- Softens the end of an air piston's stroke in a 32 mm bore, one on each face; 4,000 a year.
- Held by the piston's hub alone: a neck of 19 mm, 1 mm long, then a lip of 20.4 mm, 0.8 mm long.
- Lands on a flat metal cover with a central relief of 21 mm, whose chamfered edge opens to 21.6 mm. Piston and cover are then 2.5 mm apart.
- Takes 0.4 J a stroke and then rests under 804 N.
- Air enters at the bore wall beside it and must reach the whole piston face at once when the stroke reverses.
- Greased, -10 to 60 °C.

Something must stretch over the lip and also absorb the blow, so one ring of urethane, 85 Shore A, does both. Injection moulding suits 4,000 small rings a year.

The back has a 19 mm bore, 1 mm thick, that snaps into the neck. Above it the bore widens to 21 mm to clear the lip. The ring fills the 2.5 mm between piston and cover. Its 28 mm outside leaves 2 mm all round for the air. At rest it bears on about 224 mm², so 804 N gives 3.6 MPa. A plain face would seal against the cover and keep air from the middle of the piston, so four radial grooves, 2 mm wide and 0.6 deep, cross it.

CAD program (CadQuery, mm):

```python
"""Bumper. Its back lies on z = 0; the vents let air under it when it rests on a cover."""

import cadquery as cq

HUB_NECK_D = 19
HUB_NECK_L = 1
BUMPER_D, BUMPER_T, BUMPER_MOUTH_D = 28, 2.5, 21
BUMPER_VENTS, BUMPER_VENT_W, BUMPER_VENT_DEPTH = 4, 2, 0.6

bumper = (
    cq.Workplane("XY")
    .circle(BUMPER_D / 2)
    .extrude(BUMPER_T)
    .faces(">Z")
    .workplane()
    .cboreHole(HUB_NECK_D, BUMPER_MOUTH_D, BUMPER_T - HUB_NECK_L)
    .faces(">Z")
    .workplane()
    .polarArray(BUMPER_D / 2, 45, 360, BUMPER_VENTS)
    .rect(BUMPER_D / 2, BUMPER_VENT_W)
    .cutBlind(-BUMPER_VENT_DEPTH)
)

result = bumper
```
